Two motor cables and two encoder cables enter a robot's housing from above. They must be gripped, and their screens earthed, just below the entry.

Datum: underside of the steel lead plate, with x across from its centre line.
- The plate has two M5 studs at x ±20 mm and a bare, earthed patch round them.
- Four M16 cable glands, 19 mm across flats, face rearward 15 mm behind the studs. Power cables run 64 mm below the plate and encoder cables 94 mm below, one of each per side.
- Gland thread is 8 mm long and its nut 3 mm thick.
- The housing's cover slides off past this part through a slot 108 mm wide.
- Load: a hand's tug on a cable. Dry inside. Yearly need: 100.

Four glands facing one way, hung from a flat plate, call for a simple angle. Galvanised DX51D sheet conducts at its surface, so glands and plate make earth contact without masking or paint removal, and cut edges matter little in a dry housing.

The sheet is 1.9 mm thick. With the 3 mm nut it takes up 4.9 mm of the gland's 8 mm thread. It is laser-cut and bent once, to a 1.9 mm inside radius.

The leg hangs 108 mm down, which leaves about 6 mm of metal under the lower holes. The holes are 16.2 mm, at x ±17 mm. A 19 mm hexagon measures 22 mm over its corners, so neighbours keep 12 mm between them sideways and 8 mm in height.

At 64 mm wide, the rail passes the 108 mm slot with 22 mm to spare on each side. The 26 mm flange has two 5.5 mm holes for the studs.

CAD program (build123d, mm):

```python
"""Screen rail. An angle under the lead plate, for the glands that grip the motors' cables and earth their screens.
The plate's underside lies at z = 2 and the studs at y = -300; z points up and y rearward."""

from math import acos, sin, tan
from build123d import *

CLEARANCE = {3: 3.2, 4: 4.5, 5: 5.5, 6: 6.6, 8: 9.0, 10: 11.0, 12: 13.5}  # ISO 273
LEAD = 0.5  # lead-in chamfer
TOP_GAP = 2
RAIL_T = 1.9
RAIL_HALF = 32
RAIL_Y = -285
RAIL_FLANGE = 26
RAIL_BOTTOM = -106
GLAND_HOLE = 16.2
GLAND_X, GLAND_Z, RAIL_STUDS = 17, {"power": -62, "encoder": -92}, [(x, RAIL_Y - 15) for x in (-20, 20)]
GLANDS = [(x, z) for x in (-GLAND_X, GLAND_X) for z in GLAND_Z.values()]


def outline(corners):
    """A face from corners (x, y) or (x, y, radius)."""
    runs = []
    for before, corner, after in zip(corners[-1:] + corners[:-1], corners, corners[1:] + corners[:1]):
        at = Vector(corner[:2])
        if len(corner) == 2:
            runs.append([at])
            continue
        a, b = (Vector(before[:2]) - at).normalized(), (Vector(after[:2]) - at).normalized()
        half = acos(a.dot(b)) / 2
        leg, sag = corner[2] / tan(half), corner[2] / sin(half) - corner[2]
        runs.append([at + a * leg, at + (a + b).normalized() * sag, at + b * leg])
    edges = [Edge.make_three_point_arc(*run) for run in runs if len(run) == 3]
    edges += [Edge.make_line(a[-1], b[0]) for a, b in zip(runs, runs[1:] + runs[:1]) if (a[-1] - b[0]).length > 1e-6]
    face = Face(Wire(edges))
    return face if face.normal_at().Z > 0 else -face


def turned(profile):
    """A solid of revolution about z from corners (radius, z)."""
    with BuildPart() as body:
        revolve(Plane.XZ * outline(profile), Axis.Z)
    return body.part


def bored(diameter, depth, lead=LEAD, far_lead=0):
    r = diameter / 2
    mouth = [(r + lead, 0), (r, -lead)] if lead else [(r, 0)]
    end = [(r, far_lead - depth), (r + far_lead, -depth)] if far_lead else [(r, -depth)]
    return turned([(0, 0), *mouth, *end, (0, -depth)])


def plain(diameter, depth):
    return bored(diameter, depth, 0)


def cut(hole, points, face=Plane.XY):
    """Sinks a hole into a face at each point."""
    add([Location(face) * Pos(*point) * hole for point in points], mode=Mode.SUBTRACT)


def rear_face(y):
    return Plane((0, y, 0), x_dir=(-1, 0, 0), z_dir=(0, 1, 0))


t = RAIL_T
section = [(RAIL_Y, RAIL_BOTTOM), (RAIL_Y, TOP_GAP, 2 * t), (RAIL_Y - RAIL_FLANGE, TOP_GAP), (RAIL_Y - RAIL_FLANGE, TOP_GAP - t), (RAIL_Y - t, TOP_GAP - t, t), (RAIL_Y - t, RAIL_BOTTOM)]
with BuildPart() as rail:
    extrude(Plane.YZ * outline(section), RAIL_HALF, both=True)
    cut(plain(CLEARANCE[5], t), RAIL_STUDS, Plane.XY.offset(TOP_GAP))
    cut(plain(GLAND_HOLE, t), GLANDS, rear_face(RAIL_Y))

result = rail.part
```
